- Axle for one planet gear, fixed in a carrier with two iron walls. Three per unit, 9,000 a year.
- Datum: the outer face of the lower wall. The walls span 0 to 21 and 82 to 103 mm, with seats of 43 N7. Nothing may stand out of either face.
- Two K43 x 48 x 27 needle cages run directly on it at 58 to 62 HRC. Their needles cover 25 to 48 and 55 to 78 mm. A loose ring sits between the cages.
- The needles must get oil from the bath below the lower wall.
- An 8 x 40 spring pin enters radially at 10.5 mm and ends 27.5 mm deep. It must not drift inward in service, yet a punch must be able to drive it clear of the wall.
- Load: 26.1 kN across the middle, at right angles to the pin, reversing.
- It is pushed in from the lower face through a roughly centred gear and washers.

The needles need a hard, ground track, so this is 16MnCr5, turned from bar, drilled while soft, carburised and ground to one plain diameter, 43 h5. It is 103 mm long, flush at both faces.

A 19 mm blind bore, 58 mm deep, brings oil up past the pin. Two 4 mm cross holes at mid-length release it between the needle rows. Their countersinks end 2.6 mm from the middle and the needles start at 3.5 mm. The holes lie in line with the pin, so they miss the loaded sides. Bending there is 13,100 × 26/7,500 = 45 MPa.

The pin's entry hole is 8 mm and the hole opposite is 7.7 mm. The narrow one stops the pin until a punch closes its slit, and then all 40 mm fits inside the 43 mm diameter.

The leading end tapers at 30° over 3 mm, which picks up 1.7 mm of misalignment.

CAD program (FreeCAD, mm):

```python
"""Planet shaft, drawn upside down: z = 0 is the closed upper end, and the brief's datum is at z = HEIGHT."""

import FreeCAD as App
import Part
from FreeCAD import Vector
from math import radians, tan

GEAR_W = 57
SHAFT_D = 43
WASHER_T = 1.8
END_PLAY = 0.4
WALL = 21
WINDOW_H = GEAR_W + 2 * WASHER_T + END_PLAY
HEIGHT = 2 * WALL + WINDOW_H
MIDDLE = HEIGHT / 2
SHAFT_CHAMFER = 0.6
LEAD_L, LEAD_ANGLE = 3, 30  # the closed end centres washers and cages as it enters
OIL_BORE_D, OIL_BORE_CHAMFER = 19, 0.4
OIL_BORE_DEPTH, DRILL_POINT, OIL_HOLE_D = 58, 140, 4
HOLE_CHAMFER = 0.6  # on drilled holes that are hardened
PIN_D = 8
PIN_Z = HEIGHT - WALL / 2
PIN_STOP_D = 7.7  # the shaft's far wall stops the pin until a punch drives it on for service
CROSS_HOLES = ((1, PIN_Z, PIN_D), (-1, PIN_Z, PIN_STOP_D), (1, MIDDLE, OIL_HOLE_D), (-1, MIDDLE, OIL_HOLE_D))
OVERRUN = 1  # cutters run out past the shaft's surface

r, bore_r, floor = SHAFT_D / 2, OIL_BORE_D / 2, HEIGHT - OIL_BORE_DEPTH
profile = [
    (0, 0),
    (r - LEAD_L * tan(radians(LEAD_ANGLE)), 0),
    (r, LEAD_L),
    (r, HEIGHT - SHAFT_CHAMFER),
    (r - SHAFT_CHAMFER, HEIGHT),
    (bore_r + OIL_BORE_CHAMFER, HEIGHT),
    (bore_r, HEIGHT - OIL_BORE_CHAMFER),
    (bore_r, floor),
    (0, floor - bore_r / tan(radians(DRILL_POINT / 2))),
]
points = [Vector(0, y, z) for y, z in profile]
face = Part.Face(Part.makePolygon(points + points[:1]))
shaft = face.revolve(Vector(0, 0, 0), Vector(0, 0, 1), 360)

for side, z, d in CROSS_HOLES:
    outward = Vector(side, 0, 0)
    sink_r = d / 2 + HOLE_CHAMFER
    drill = Part.makeCylinder(d / 2, r + OVERRUN, Vector(0, 0, z), outward)
    # 90 degree countersink, as deep as its radius
    sink = Part.makeCone(0, sink_r + OVERRUN, sink_r + OVERRUN, Vector(side * (r - sink_r), 0, z), outward)
    shaft = shaft.cut(drill).cut(sink)

result = shaft
Part.show(result)
```
